The rotating shell of a drone's outrunner motor: it carries the magnets round the windings and the propeller on top. Four to an aircraft, 480 a year.

Datum: rotor axis, with z = 0 at the propeller hub's seat.
- Shaft 12 mm, to be held without play. A spacer ring, 16 mm outside, supports this part from below at z = -7.
- Magnet ring, 101.4 mm outside, 100 g, from z = -11 to -25.
- Windings reach up to z = -9, out to a radius of 44.5 mm.
- The fixed motor base has its upper face at z = -29.
- The propeller hub's four M4 screws stand on a rectangle 23 x 15 mm and reach 5.4 mm below the seat.

Peak torque is 6 N m, lift 147 N, top speed 4,500 rpm. Rain falls on it. It must run true.

Running true decides the process: shaft bore, magnet seat and propeller seat are turned to one axis, from 6061-T6, and the four M4 holes are added after.

The magnets pull outward. 100 g at about 49.5 mm radius and 4,500 rpm makes 175 N of hoop tension, which on a skirt 1.25 mm thick and 14 mm high is 10 MPa. So the skirt can stay thin, at 104 mm outside and 101.5 mm inside, which leaves a thin glue gap. A step at z = -11 stops the ring at its height.

The roof is closed against rain and 3 mm thick, 2 mm clear of the windings. In the middle it thickens to 7 mm under a seat 40 mm across, enough for the screws' threads and for a press fit of 0.035 mm on the shaft. The skirt ends 2 mm above the base.

CAD program (FreeCAD, mm):

```python
"""Motor bell. The propeller hub's seat, z = 0 in the brief, lies at z = 74 here."""

import FreeCAD as App
import Part
from FreeCAD import Vector

LEAD_IN = 0.5
BEARING_BORE = 12
MAGNET_Z = 49
MAGNET_H = 14
BELL_D, BELL_BORE, BELL_Z, BELL_ROOF_Z, BELL_TOP, BELL_EDGE = 104, 101.5, 47, 67, 70, 3
BELL_SEAT_D, BELL_SEAT_Z, BELL_STOP_D = 40, 74, 96
SHAFT_PRESS = 0.035
PROP_SCREWS = (23, 15)


def corners(length, width, x=0, y=0):
    return [(x + a * length / 2, y + b * width / 2) for a in (-1, 1) for b in (-1, 1)]


r, bore, shaft, stop = BELL_D / 2, BELL_BORE / 2, (BEARING_BORE - SHAFT_PRESS) / 2, MAGNET_Z + MAGNET_H
profile = [
    (shaft, BELL_ROOF_Z),
    (BELL_STOP_D / 2, BELL_ROOF_Z),
    (BELL_STOP_D / 2, stop),
    (bore, stop),
    (bore, BELL_Z + LEAD_IN),
    (bore + LEAD_IN, BELL_Z),
    (r, BELL_Z),
    (r, BELL_TOP - BELL_EDGE),
    (r - BELL_EDGE, BELL_TOP),
    (BELL_SEAT_D / 2, BELL_TOP),
    (BELL_SEAT_D / 2, BELL_SEAT_Z),
    (shaft + LEAD_IN, BELL_SEAT_Z),
    (shaft, BELL_SEAT_Z - LEAD_IN),
]
points = [Vector(x, 0, z) for x, z in profile]
face = Part.Face(Part.makePolygon(points + points[:1]))
bell = face.revolve(Vector(0, 0, 0), Vector(0, 0, 1), 360)

for x, y in corners(*PROP_SCREWS):
    bell = bell.cut(Part.makeCylinder(2, BELL_SEAT_Z - BELL_ROOF_Z, Vector(x, y, BELL_ROOF_Z)))

result = bell
Part.show(result)
```
